A breaker's cam shaft is turned to stretch two springs and is then held by a latch. This wheel carries the pieces through which both forces reach the shaft.

Datum: the shaft's axis. Angles are from the normal to one of the shaft's flats, counted against its rotation.

- Shaft: 22 mm diameter with two flats 18 mm apart; the wheel is slid on.
- Driving dog: its stud has an 8 mm press seat, at radius 35 mm and 69°, and carries 1.95 kN.
- Latch roller, on the other side: its stud has an 8 mm press seat, at radius 34 mm and 133.8°, and carries 0.3 kN and the shock of the catch.
- Dog's return spring: a 4 mm pin at radius 37.7 mm and 119.3°.
- A fixed bar passes the rim; keep within radius 44 mm.
- Torque up to 42 N m. Make 800 a year.

All the interfaces are holes parallel to the shaft, so a flat disc is enough. It is laser cut from C45; the stud holes are then reamed, the pin's hole drilled, and the shaft's hole broached with 0.1 mm of play on diameter and flats. It is blackened, which adds next to nothing to the fits.

At 8 mm the disc grips each stud over a full diameter, which keeps the studs square although dog and roller load them from one side.

The diameter is 86 mm. That leaves 1 mm to the fixed bar, 4 mm of steel outside the dog's stud and 5 mm outside the roller's. The 4 mm pin hole has 3.3 mm to the rim, enough for a light spring. A full disc needs no separate arms for the three pins.

The part in CadQuery (millimetres):

```python
"""Drive wheel."""

import math
import cadquery as cq


def arm(centre, length, angle):
    return centre[0] + length * math.cos(math.radians(angle)), centre[1] + length * math.sin(math.radians(angle))


def heading(start, end):
    return math.degrees(math.atan2(end[1] - start[1], end[0] - start[0])) % 360


def swung(point, centre, angle):
    return arm(centre, math.dist(centre, point), heading(centre, point) + angle)


def seen_from(centre, point):
    return point[0] - centre[0], point[1] - centre[1]


CAM = (78, 315)
CAM_SHAFT_D = 22
CAM_SHAFT_FLATS = 18
CHARGED = 190
DRIVE_WHEEL_T = 8
DOG_ANGLE = 69
DOG_RADIUS = 35
DOG = arm(CAM, DOG_RADIUS, DOG_ANGLE)
DOG_EAR = (0, 10)
DOG_SPRING_ANGLE = DOG_ANGLE + 120
DOG_SPRING_LENGTH = 26
DOG_PIN = swung((DOG[0] + DOG_EAR[0], DOG[1] + DOG_EAR[1]), DOG, DOG_ANGLE)
DOG_SPRING = arm(DOG_PIN, -1.8, DOG_SPRING_ANGLE)
DOG_ANCHOR = arm(DOG_SPRING, DOG_SPRING_LENGTH - 2.3, DOG_SPRING_ANGLE)
CLOSE_SHAFT = (45, 252)
STOP_ROLLER_RADIUS = 34
CLOSE_LATCH_ANGLE = heading(CLOSE_SHAFT, CAM) - math.degrees(math.asin(STOP_ROLLER_RADIUS / math.dist(CLOSE_SHAFT, CAM)))
STOP_ROLLER = arm(CAM, STOP_ROLLER_RADIUS, CLOSE_LATCH_ANGLE - 90 + CHARGED)


def two_flats(workplane, d, flats):
    r, x = d / 2, flats / 2
    y = math.sqrt(r**2 - x**2)
    return (
        workplane.moveTo(x, -y)
        .lineTo(x, y)
        .threePointArc((0, r), (-x, y))
        .lineTo(-x, -y)
        .threePointArc((0, -r), (x, -y))
        .close()
    )


def cam_shaft_hole(workplane):
    return two_flats(workplane, CAM_SHAFT_D + 0.1, CAM_SHAFT_FLATS + 0.1)


wheel = cq.Workplane("YZ").circle(86 / 2).extrude(DRIVE_WHEEL_T)
wheel = cam_shaft_hole(wheel).cutBlind(DRIVE_WHEEL_T)
wheel = (
    wheel.pushPoints([seen_from(CAM, DOG), seen_from(CAM, STOP_ROLLER)])
    .circle(8 / 2)
    .cutBlind(DRIVE_WHEEL_T)
    .pushPoints([seen_from(CAM, DOG_ANCHOR)])
    .circle(4 / 2)
    .cutBlind(DRIVE_WHEEL_T)
)

result = wheel
```
